A driverless cart must know when it nears the end of its track. A downward-looking inductive sensor on the cart passes over a fixed target there, and a safety relay then watches the braking.

- Datum: the floor, on the line under the sensor's centre.
- Sensor face: 40 × 40 mm, 45 mm above the floor. It is sure of steel up to 12.1 mm away and must never touch it.
- The cart passes at up to 2.75 m/s. The sensor must be fully covered for at least 0.1 s.
- The target stands on 5 mm packers, exchanged to follow the rail's level, and is held to concrete by M8 anchors that stand up to 25 mm above the floor.
- Anchors and nuts must stay out of the sensor's path and within reach of a spanner.
- Indoors, dusty.
- 80 a year.

The sensor needs a flat steel face at a set height, so I fold a Z from 3 mm S235, laser cut and zinc plated. No tool is needed.

The top face is 32 mm above the foot's underside. On a 5 mm packer that is 37 mm above the floor, which leaves an 8 mm gap: 4 mm short of the sensor's limit and 8 mm short of contact.

The top's flat reaches 30 mm from the sensor's line on the open side and 27 mm on the side of the bend, 10 mm and 7 mm more than the sensor's face. At 2.75 m/s, 0.1 s is 275 mm; with the sensor's own 40 mm that makes 315 mm. I make the vane 350 mm long.

The foot turns out to one side. Its two 9 mm holes lie 54 mm from the sensor's line and 210 mm apart, so the nuts sit low, beside the path, and can be reached from above.

The part in build123d (millimetres):

```python
"""Slowdown vane. x = 0 lies under the sensor's centre; z = 0 is the foot's underside, one 5 mm packer above the floor."""

from build123d import *

Z = Vector(0, 0, 1)
SIDES = (-1, 1)
CLEAR = {3: 3.4, 4: 4.5, 5: 5.5, 6: 6.6, 8: 9, 10: 11, 12: 13.5, 16: 17.5, 20: 22}  # ISO 273, medium
SHEET = 3
PACKER_T = 5
FLAG_FOOT = 40
VANE_W = 60
VANE_GAP = 8
SLOW_VANE_L = 350
WALL = 6
STRIKER_LOW = 45


def both(size):
    return (-size / 2, size / 2)


def rods(d, low, high, points=((0, 0),), on=Location(), mode=Mode.ADD):
    """Round bars at the points of a place, from low to high along its z."""
    with Locations(*[on * Pos(x, y, (low + high) / 2) for x, y in points]):
        Cylinder(d / 2, abs(high - low), mode=mode)


def holes(d, points, on=Location(), depth=WALL + 1):
    """Holes that reach depth to either side of a place's plane."""
    rods(d, -depth, depth, points, on, Mode.SUBTRACT)


def outline(points, radii, plane=Plane.XY):
    """A polygon with a radius at each corner."""
    radii = radii if isinstance(radii, list) else [radii] * len(points)
    with BuildSketch(plane) as sketch:
        with BuildLine():
            Polyline(*points, close=True)
        make_face()
        for point, radius in zip(points, radii):
            if radius:
                fillet(sketch.vertices().sort_by_distance(point)[0], radius)
    return sketch.sketch


def fold(points, t, r, plane, span):
    """Folded sheet of thickness t, left of the line through points, with inside radius r; it spans a range along the plane's normal."""
    line = [Vector(p) for p in points]
    ways = [(b - a).normalized() for a, b in zip(line, line[1:])]
    pairs = list(zip([ways[0], *ways], [*ways, ways[-1]]))
    left = [p + Z.cross(u + v) * (t / (1 + u.dot(v))) for p, (u, v) in zip(line, pairs)]
    turns = [u.cross(v).Z for u, v in pairs]
    near = [0 if abs(k) < 1e-6 else r + t * (k > 0) for k in turns]
    far = [0 if abs(k) < 1e-6 else r + t * (k < 0) for k in turns]
    extrude(outline(line + left[::-1], near + far[::-1], plane.offset(span[0])), amount=span[1] - span[0], dir=plane.z_dir)


def vane_anchors(length):
    return [(-VANE_W / 2 - 0.6 * FLAG_FOOT, s * 0.3 * length) for s in SIDES]


length = SLOW_VANE_L

half, under = VANE_W / 2, STRIKER_LOW - VANE_GAP - PACKER_T - SHEET
with BuildPart() as part:
    fold([(-half - FLAG_FOOT, 0), (-half, 0), (-half, under), (half, under)], SHEET, SHEET, Plane.XZ, both(length))
    holes(CLEAR[8], vane_anchors(length))

result = part.part
```
